On our tracked school robot a motor shaft comes out through the frame and carries a wheel hub. Design the ring that sets the hub's distance from the frame.

All distances run outward from the frame beam's outer face. The shaft is 3.98 mm in diameter and turns at up to 188 rpm. It passes through a lengthwise slot in the beam, 4.8 mm wide. The hub's flat inner face, 24 mm across, must stand 6.9 mm out, and the hub is locked to the shaft. Leave 0.2 mm of end play in the stack.

When the robot skids round, the wheel pushes the hub toward the beam with up to 11 N. The beam is anodised aluminium. There will be no oil, and there is classroom dust. Quantity: 20,000 a year.

The ring has two jobs: it is the stop that the hub is pushed up to, and it rubs on the beam when the robot turns. PA6 runs dry on an anodised face, and moulding gives the length without a cutting step.

Its length is 6.9 less the 0.2 mm of play, so 6.7 mm. The ring alone doesn't set that play: with the ring hard against the beam, the hub would be locked at 6.7 mm with none. So draw the shaft outward, hold a slotted 0.2 mm shim between ring and beam while the hub is pushed up and locked, then pull the shim out. The bore is 4.2 mm, free on the shaft.

The slot sets the outside diameter, because the ring bears only on the two strips beside it. At 7.2 mm each strip is almost 1.2 mm wide, and together they have about 8.5 mm². The skid's 11 N then presses with 1.3 MPa, which is modest for nylon at this speed.

The mould parts round the middle. The outside therefore tapers 0.6 degrees toward both ends, and the ring can go on either way round.

The part in CadQuery (millimetres):

```python
"""Hub spacer. The hub is pushed up to it; it turns with the shaft, as a thrust ring against the beam."""

import math
import cadquery as cq

HOLE = 4.2  # passes an M4 screw or a 4 mm shaft
FINE_DRAFT = 0.6
WHEEL_SEAT = 7
BEAM_T = 4
CROSS_L = 102
HUB_FLANGE = 5
HUB_PLAY = 0.2  # between its spacer and the beam
BEARING_FLANGE = 0.6
SPACER_D, SPACER_L = 7.2, 11.3


def tan(degrees):
    return math.tan(math.radians(degrees))


BEAM_X = CROSS_L / 2
WHEEL_X = BEAM_X + BEAM_T + SPACER_L + BEARING_FLANGE + WHEEL_SEAT
HUB_X = WHEEL_X - WHEEL_SEAT - HUB_FLANGE
HUB_SPACER_L = HUB_X - BEAM_X - BEAM_T - HUB_PLAY

r, bore, half = SPACER_D / 2, HOLE / 2, HUB_SPACER_L / 2
waist = r - half * tan(FINE_DRAFT)

result = (
    cq.Workplane("XZ")
    .polyline([(bore, 0), (waist, 0), (r, half), (waist, HUB_SPACER_L), (bore, HUB_SPACER_L)])
    .close()
    .revolve(360, (0, 0, 0), (0, 1, 0))
)
```
